- Closes the front of a switch mechanism and carries its shafts' front ends.
- Datum: lower socket's axis, x right, z up.
- Two socket hubs at (0, 0) and (0, 128): 23.9 mm noses pass through; 28 mm shoulders end 0.2 mm behind the plate.
- Drive shaft at (−155, 25): 9.85 mm.
- Eight supports with M6 threads: (41.6, −24), (41.6, 152), (48, 64), (−125, 110), (−211.6, −17.6), (−98.4, −17.6), (−191.4, −62.8), (−118.6, −62.8).
- Fascia screw, M6, on half of the plates, at (33, −57).
- A joint behind the plate, at (−66, 64) when closed, must be greased with the plate on.
- Load: a spring pushes the hubs apart with 1,830 N; 1,830 × 35 / 52 ≈ 1,230 N of it reaches each front bearing.
- Room: 12 mm from the supports to the fascia.
- Indoors, 1,000 operations, 2,400 a year.

The hubs push apart with equal force, so one flat plate can take both loads as a pull between its two holes. It is 3 mm galvanised sheet, laser-cut without bends.

The hubs run directly in 24 mm holes. The pressure is 1,230 / (24 × 3) ≈ 17 MPa, acceptable for greased part-turns and 1,000 operations, so no front bushes are fitted. The plate also stops the hubs' shoulders and so keeps them from sliding forward. The shaft's end runs in a 10 mm hole.

A laser edge is too rough and inexact for a bearing. These three holes are reamed in a jig, which also keeps them in line with the bearings behind. Seven of the support holes are 6.1 mm, close on their M6 screws, so they locate the plate; the one at (−125, 110) is 6.6 mm.

A window of 65 by 90 mm gives access to the joint for greasing. Where the fascia needs its screw, an 8.7 mm hole takes a pressed-in threaded standoff.

The model, in CadQuery:

```python
"""Ring front plate. It is drawn lying flat: y is the brief's z, and z runs forward from the plate's back."""

import cadquery as cq
from math import atan2, cos, degrees, hypot, radians, sin

CLEAR = {3: 3.2, 4: 4.5, 5: 5.5, 6: 6.6, 8: 9}
CLINCH_HOLE = {4: 5.4, 6: 8.7}
FASCIA_STAY = (33, -57)
SHAFT_Z = 916
THROW = 45
SOCKET_OFF, MAIN_Z, EARTH_Z = 155, 891, 1019
PLATE_T = 3
DISC_R = 48
STOP_ANGLES = (-30, 210)
SOCKET_D = 24
STOP_HOLE = 6.1
ROCKER_ARM = 48
END_JOURNAL = 10
BUFFER_POST = 95
TAPPET_PIVOT = (61, 36)
BUFFERS = {"end": (270 - THROW / 2, -1), "open": (270 + THROW / 2, 1)}  # each one's axis, and the side of its tappet's pivot


def polar(r, angle, about=(0, 0)):
    return (about[0] + r * cos(radians(angle)), about[1] + r * sin(radians(angle)))


# The sockets, the shaft and seven of the supports, as the brief's (x, z) from the lower socket's axis
main = (0, 0)
earth = (0, EARTH_Z - MAIN_Z)
shaft = (-SOCKET_OFF, SHAFT_Z - MAIN_Z)
stops = [polar(DISC_R, STOP_ANGLES[0], main), polar(DISC_R, STOP_ANGLES[1] + 180, earth)]
rocker = (ROCKER_ARM, earth[1] / 2)
buffers = [polar(BUFFER_POST, angle, shaft) for angle, _ in BUFFERS.values()]
pivot_r, pivot_angle = hypot(*TAPPET_PIVOT), degrees(atan2(TAPPET_PIVOT[1], TAPPET_PIVOT[0]))
tappets = [polar(pivot_r, angle + side * pivot_angle, shaft) for angle, side in BUFFERS.values()]

RING_PILLARS = [(-125, 110)]

OUTLINE = [
    (-202, -74), (-90, -74), (-60, -40), (-20, -40), (10, -68),
    (51, -68), (51, 20), (ROCKER_ARM + 10, 50), (ROCKER_ARM + 10, 78), (51, 108),
    (51, 164), (-20, 164), (-135, 122), (-175, 45), (-224, -12),
]

plate = (
    cq.Workplane("XY")
    .polyline(OUTLINE).close()
    .extrude(PLATE_T)
    .edges("|Z").fillet(8)
    .pushPoints([main, earth]).circle(SOCKET_D / 2).cutBlind(PLATE_T)
    .pushPoints([shaft]).circle(END_JOURNAL / 2).cutBlind(PLATE_T)
    .pushPoints([*stops, *tappets, *buffers, rocker]).circle(STOP_HOLE / 2).cutBlind(PLATE_T)
    .pushPoints(RING_PILLARS).circle(CLEAR[6] / 2).cutBlind(PLATE_T)
    .pushPoints([FASCIA_STAY]).circle(CLINCH_HOLE[6] / 2).cutBlind(PLATE_T)
)

# for greasing
window = (
    cq.Workplane("XY")
    .box(65, 90, PLATE_T, centered=False)
    .edges("|Z").fillet(12)
    .translate((-110, 5, 0))
)

result = plate.cut(window)
```
